Give the driver something good to hold. This part covers the steel frame of a tractor's steering wheel, and is gripped all day by bare, wet or gloved hands, from -20 to 75 °C.

The frame, measured from the wheel's axis and the rim's middle plane: a 14 mm tube hoop at 190.5 mm radius, and three 12 mm rods at 30, 150 and 270 degrees. The rods run level, 19 mm below the plane, out to 104 mm, then rise straight to the tube.

A plastic hub cover ends on each rod 94.7 mm out. Its end there is 26 mm wide and spans 8 to 30.5 mm below the plane; the covering should carry on from it without a step.

The finished wheel may measure up to 460 mm. The driver pulls with up to 200 N, and the covering must not creep round the frame. 20,000 a year.

The covering must be soft, have a tough skin and hold fast to a closed hoop that nothing can slide over. Integral-skin polyurethane, poured round the frame in a shut mould, does all three: it forms its skin against the mould and bonds to the steel.

The rim is 29 mm thick, which leaves 7.5 mm of foam round the tube and makes the wheel 410 mm across.

Between spokes, seven finger ridges stand 2.8 mm high, 10.7° apart, or about 36 mm along the rim. They swell mostly inward and down, where fingertips close, so the palm's side stays nearly smooth. Each spoke has a plain stretch of 45°.

The foam spokes start at 95 mm, 26 mm wide and 23 mm deep, to match the hub cover's ends with a 0.3 mm gap. They follow the rods upward and widen to 40 mm as they run into the rim. The rods, buried in them, also stop the foam from turning round the hoop.

CAD program (CadQuery, mm):

```python
"""Wheel grip."""

import math
import cadquery as cq

WHEEL_D, GRIP_D, SPOKES = 410, 29, (30, 150, 270)
RIM_R = (WHEEL_D - GRIP_D) / 2
RIDGES, RIDGE_PITCH, RIDGE_H = 7, 10.7, 2.8
SPOKE_ROWS = ((95, 13, -31, -8), (112, 13, -28.5, -6.5), (140, 13, -22, 0.5), (166, 13.5, -16, 8), (178, 15.5, -13.5, 11.3), (189, 20, -11.5, 13))  # radius, half width, bottom, top
ROD_D = 12
ROD_Z = -19
ROD_START = 48
ROD_KNEE = 104
ROD_BEND_R = 30
TUBE_D = 14
ROD_RISE = math.degrees(math.atan2(-ROD_Z, RIM_R - ROD_KNEE))


def polar(radius, degrees):
    return radius * math.cos(math.radians(degrees)), radius * math.sin(math.radians(degrees))


ROD_SLOPE = math.hypot(RIM_R - ROD_KNEE, ROD_Z) - TUBE_D / 2 - 0.15  # from the knee to the rim tube


def spoke_rod(slope):
    run, rise = polar(slope, ROD_RISE)
    tangent = ROD_BEND_R * math.tan(math.radians(ROD_RISE / 2))
    bend_run, bend_rise = polar(tangent, ROD_RISE)
    path = (
        cq.Workplane("XZ")
        .moveTo(ROD_START, ROD_Z)
        .lineTo(ROD_KNEE - tangent, ROD_Z)
        .tangentArcPoint((ROD_KNEE + bend_run, ROD_Z + bend_rise), relative=False)
        .lineTo(ROD_KNEE + run, ROD_Z + rise)
    )
    section = cq.Plane(origin=(ROD_START, 0, ROD_Z), xDir=(0, 0, 1), normal=(1, 0, 0))
    return cq.Workplane(section).circle(ROD_D / 2).sweep(path)


def grip_section(angle, swell=0):
    """The rim's section; a finger ridge swells it inward and down."""
    inward, down = polar(swell / 2, 30)
    plane = cq.Plane(origin=(*polar(RIM_R - inward, angle), -down), xDir=(0, 0, -1), normal=(*polar(1, angle + 90), 0))
    return cq.Workplane(plane).circle((GRIP_D + swell) / 2)


def spoke_section(x, half, bottom, top):
    middle = (bottom + top) / 2
    wire = (
        cq.Workplane("YZ", origin=(x, 0, 0))
        .moveTo(half - 1.4, bottom)
        .threePointArc((half, middle), (half - 1.4, top))
        .lineTo(1.4 - half, top)
        .threePointArc((-half, middle), (1.4 - half, bottom))
        .close()
        .val()
    )
    return wire.fillet2D(3, wire.Vertices())


def turned(body, angle):
    return body.rotate((0, 0, 0), (0, 0, 1), angle)


def grip_skin():
    smooth = 120 - RIDGES * RIDGE_PITCH  # the stretch at a spoke
    plain = grip_section(-smooth / 2).revolve(smooth, (0, RIM_R, 0), (-1, RIM_R, 0))
    ridge = cq.Workplane(
        obj=cq.Solid.makeLoft([grip_section(k * RIDGE_PITCH / 6, RIDGE_H * math.sin(k * math.pi / 6) ** 2).val() for k in range(7)])
    )
    third = [plain, *(turned(ridge, smooth / 2 + k * RIDGE_PITCH) for k in range(RIDGES))]
    faces = [face for a in SPOKES for stretch in third for face in turned(stretch, a).faces("not %PLANE").vals()]
    skin = cq.Workplane(obj=cq.Solid.makeSolid(cq.Shell.makeShell(faces)))
    spoke = cq.Workplane(obj=cq.Solid.makeLoft([spoke_section(*row) for row in SPOKE_ROWS]))
    for angle in SPOKES:
        skin = skin.union(turned(spoke, angle))
    return skin


def wheel_frame():
    """Rim tube and rods as they lie in the foam, with the welds between them."""
    frame = (
        cq.Workplane(cq.Plane(origin=(RIM_R, 0, 0), xDir=(-1, 0, 0), normal=(0, 1, 0)))
        .circle(TUBE_D / 2)
        .revolve(360, (RIM_R, 0, 0), (RIM_R, 1, 0))
    )
    rod = spoke_rod(ROD_SLOPE + TUBE_D / 2)
    for angle in SPOKES:
        frame = frame.union(turned(rod, angle))
    return frame


# integral-skin polyurethane; the grain is etched in the mould
result = grip_skin().cut(wheel_frame())
```
